Floor of a planning trolley: it carries the cabinet and the computer, and stands on four castors. Total mass is about 65 kg; 40 a year.

Datum: x toward the back, y across from the middle.

- Castors: M12 stems at (−275, ±182) and (305, ±185), 30 mm trail. The part's underside is 135 mm above the floor and its top 147 mm.
- Cabinet: x = −255 to 285, y = ±165. M6 screws from below at x = −150, 35, 220, y = ±151.
- Computer: M6 screws from above at (±197, ±80).
- Rear corner covers: M5 screws from below at (279, ±197) and (317, ±159). Their inside is a circle of 69 mm radius about (295, ±175).
- Hollow front feet hide the front castor mounts. Their inner faces are at x = −317 and y = ±209.
- Two M6 earth points at (225, 42) and (225, −25).
- On an uneven floor one castor may carry half the weight.

The castors stand outside the cabinet's corners for a wider track, so the floor plate itself reaches out to them: two ears in front, two lobes behind. One 12 mm plate of S235 does it all. It fills the given height and gives the M12 stems 12 mm of thread without welded bosses. It is laser-cut, then drilled and tapped in a jig.

The front ears are the weak place, because ahead of the cabinet they are only 28 mm wide. Half the weight is 319 N. With the castor trailing forward it acts 30 mm from the stem, where the M12 hole leaves 16 mm of width: 319 × 30 ÷ 384 = 25 MPa, against 235.

Ears and lobes stay inside the hollow feet and the corner covers. Holes for screws from below are clear; those for computer and earth are tapped, so nobody needs to hold a nut under the trolley.

The model, in CadQuery:

```python
"""Trolley base."""

import cadquery as cq

BASE_Z = 135
BASE_T = 12
DECK = BASE_Z + BASE_T
UNIT_FOOT = 14
CABINET_X = (-255, 285)
CABINET_Y = 165
CABINET_T = 1.5
TROLLEY_CASTORS = ((-275, 182), (305, 185))
EAR_X, EAR_Y, CONE_SCREWS = (-292, -135), (168, 196), ((-6, 32), (32, -6))  # the base's ears for the front castors, and the screws of the rear corner covers, measured from the cabinet's corner
CABINET_BAR, CABINET_SCREWS = (470, 25, 8), (-150, 35, 220)  # a flange along the foot of each side, bolted to the base
TROLLEY_EARTHS = ((225, 42), (225, -25))
COMPUTER = ((380, 180, 400), (0, 0, DECK))
CLEAR = {2: 2.4, 3: 3.4, 4: 4.5, 5: 5.5, 6: 6.6, 8: 9, 10: 11}


def grid(a, b):
    return [(u, v) for u in a for v in b]


def both(size, middle=0):
    return middle - size, middle + size


def mirrored(half):
    """Corners on the +y side, and the same on the -y side."""
    return half + [(c[0], -c[1], *c[2:]) for c in half[::-1]]


def unit_screws(size, at=(0, 0, 0)):
    return grid(both(size[0] / 2 + UNIT_FOOT / 2, at[0]), both(size[1] / 2 - 10, at[1]) if size[1] > 120 else [at[1]])


CABINET_IN = CABINET_Y - CABINET_T
CABINET_HOLES = grid(CABINET_SCREWS, both(CABINET_IN - CABINET_BAR[1] / 2))
CONE_HOLES = [(CABINET_X[1] + x, s * (CABINET_Y + y)) for x, y in CONE_SCREWS for s in (-1, 1)]

(front, back), (rear, rear_y) = EAR_X, TROLLEY_CASTORS[1]
# (x, y) corners; a third number rounds a corner
half = [(CABINET_X[0], EAR_Y[0]), (front, EAR_Y[0], 6), (front, EAR_Y[1], 8), (back, EAR_Y[1], 12), (back, CABINET_Y),
        (rear - 55, CABINET_Y), (rear - 35, rear_y + 26, 12), (rear + 26, rear_y + 26, 20), (rear + 26, rear_y - 35, 12), (CABINET_X[1], rear_y - 55)]
corners = mirrored(half)

part = cq.Workplane("XY", origin=(0, 0, BASE_Z)).polyline([c[:2] for c in corners]).close().extrude(BASE_T)
for x, y, radius in [c for c in corners if len(c) > 2]:
    part = part.edges(cq.selectors.NearestToPointSelector((x, y, BASE_Z + BASE_T / 2))).fillet(radius)

result = (
    part.faces(">Z").workplane(origin=(0, 0, DECK))
    .pushPoints([(x, s * y) for x, y in TROLLEY_CASTORS for s in (-1, 1)]).hole(12)
    .pushPoints(CABINET_HOLES).hole(CLEAR[6])
    .pushPoints(CONE_HOLES).hole(CLEAR[5])
    .pushPoints(unit_screws(*COMPUTER) + list(TROLLEY_EARTHS)).hole(6)
)
```
